A digital video unit in a quadcopter runs hot and needs something between it and the base plate that takes the heat away, 1,500 times a year. The unit has M2 holes 25.5 mm square in its underside, and the 3 mm base plate has M2 clearance holes on the same square, reached only from below; the unit may sit a few millimetres off that square. Air rises through openings in the plate and leaves to both sides, the bay is 38 mm wide and 60 mm long, and 9 mm of height can be spared.

Two sets of four screws on the same square would meet, so I shift the unit's set 3.75 mm aft. Its screws go in first, from the fin side, and their 3.5 mm heads disappear in the 3.7 mm grooves. The plate's screws then go into M2 threads in two broad fins, just under 4 mm wide, which also pass heat into the plate.

The block is 30 × 34 × 5 mm, milled from 6061-T6, which conducts well, and anodised. Six grooves 3.5 mm deep leave a 1.5 mm back under the unit. They run crosswise, the way the air leaves, and their walls add 6 × 2 × 3.5 × 30 = 1,260 mm² of cooling surface. The fins between the middle grooves are 0.8 mm thick. How warm the unit gets is to be tested.

CAD program (CadQuery, mm):

```python
"""Heat sink. Its fins run crosswise: air comes up through the openings in the base plate and leaves to both sides.
Two broad fins are screwed to the plate, and pass heat on to it. The video unit is screwed to its back first."""

import cadquery as cq

M2_CLEAR = 2.2
UNIT_PATTERN = 25.5  # the "25" pattern of digital video units, M1.6 or M2
SINK_W, SINK_FRONT, SINK_REAR, SINK_H = 30, -14.75, 19.25, 5
GROOVE_W, GROOVE_H, GROOVE_PITCH, GROOVES = 3.7, 3.5, 4.5, 5
UNIT_SHIFT = 3.75  # the button heads of the unit's own four screws lie in the grooves
GROOVE_Y = [(k - (GROOVES - 1) / 2) * GROOVE_PITCH for k in range(GROOVES)] + [UNIT_SHIFT + UNIT_PATTERN / 2]

grooves = (
    cq.Workplane("XY")
    .pushPoints([(0, y) for y in GROOVE_Y])
    .box(SINK_W, GROOVE_W, GROOVE_H, centered=(True, True, False))
)

sink = (
    cq.Workplane("XY", origin=(0, (SINK_FRONT + SINK_REAR) / 2, 0))
    .rect(SINK_W, SINK_REAR - SINK_FRONT)
    .extrude(SINK_H)
    .edges("|Z")
    .fillet(0.8)
    .cut(grooves)
    .faces(">Z")
    .workplane(origin=(0, UNIT_SHIFT, 0))
    .rarray(UNIT_PATTERN, UNIT_PATTERN, 2, 2)
    .hole(M2_CLEAR)
    .faces(">Z")
    .workplane(origin=(0, 0, 0))
    .rarray(UNIT_PATTERN, UNIT_PATTERN, 2, 2)
    .hole(2)
)

result = sink
```
